We need a rail that backs the front bumper of a floor-cleaning robot, so that a touch squeezes the bumper's air-filled edge instead of bending the bumper inward.

Datum: x from the centreline, y forward, z up from the floor.
- The bumper's inner wall follows a superellipse of exponent 3.3 about (0, 80): half width 314, reach 365 forward. For draft, the half width shrinks by 0.026 mm for each mm forward of y = 80. Stay close behind it, without touching, from about y = 295 round the front.
- Four stays come down from the chassis to z = 84. They meet the rail's outer edge at about x ±107, y 439 and x ±260, y 357, and run inward from there.
- A castor wheel sweeps a circle of 64 mm radius about (0, 380), up to z = 75.
- Load: 700 N inward at any point, which is both wheel drives pushing at their peak.
- Wet floors, detergent. 2,000 a year.

The rail has to be stiff in its own plane and thin in height, because only 9 mm lie between the castor wheel and the stays' feet. A flat laser-cut strip does that without any bending: 6 mm of S235, 24 mm wide in front and about 27 at the corners, from z = 78 to 84. It passes 3 mm over the castor wheel.

Its outer edge repeats the bumper's curve with half width 313 and reach 362.4. That leaves 1 mm at the flanks and 3 mm in front, so the wall gives a little and then lies against steel.

The longest span is 214 mm, between the two front stays. 700 N at its middle give 700 x 214 / 4 = 37,450 Nmm on a section modulus of 576 mm³, or 65 MPa. The free ends reach about 71 mm past the outer stays and see at most 86 MPa, reckoned on 24 mm of width. The rail is welded to the stays and powder coated with the chassis.

CAD program (build123d, mm):

```python
"""Bumper rail. It backs the bumper's rim, so that the safety edge is squeezed against the chassis."""

import math
from bisect import bisect
from itertools import accumulate
from build123d import *

Y = Vector(0, 1, 0)


def slope(degrees):
    return math.tan(math.radians(degrees))


DRAFT = 1.5
WAIST_Y = 80  # the body is widest here
BUMPER_RAIL = dict(z=78, t=6, w=24, half=313, front=442.4)  # it lies behind the bumper's wall, by 1 at the flanks and 3 in front, over the castor's wheel


def quarter(a, b, n, lean_a=0.0, lean_b=0.0, steps=8):
    """Even points on a quarter of a superellipse, from (a, 0) to (0, b). The leans give draft at its two ends."""
    fine = []
    for k in range(401):
        c, s = (abs(f(k * math.pi / 800)) ** (2 / n) for f in (math.cos, math.sin))
        fine.append(Vector((a - lean_a * b * s) * c * (k < 400), (b - lean_b * a * c) * s))
    run = [0, *accumulate((q - p).length for p, q in zip(fine, fine[1:]))]
    spots = [(bisect(run, s := run[-1] * k / steps) - 1, s) for k in range(1, steps)]
    return [fine[0], *(fine[i] + (fine[i + 1] - fine[i]) * ((s - run[i]) / (run[i + 1] - run[i])) for i, s in spots), fine[-1]]


def rail_line(inset):
    """Points along the right half of the bumper rail, from the flank to the middle."""
    return [p + Y * WAIST_Y for p in quarter(BUMPER_RAIL["half"] - inset, BUMPER_RAIL["front"] - WAIST_Y - inset, 3.3, slope(DRAFT), steps=16)[6:]]


front, back = rail_line(0), rail_line(BUMPER_RAIL["w"])
with BuildPart() as rail:
    with BuildSketch(Plane.XY.offset(BUMPER_RAIL["z"])):
        with BuildLine():
            for line in (front, back):
                for k in range(0, len(line) - 1, 2):
                    ThreePointArc(*line[k:k + 3])
            Line(front[0], back[0])
            mirror(about=Plane.YZ)
        make_face()
    extrude(amount=BUMPER_RAIL["t"])

result = rail.part
```
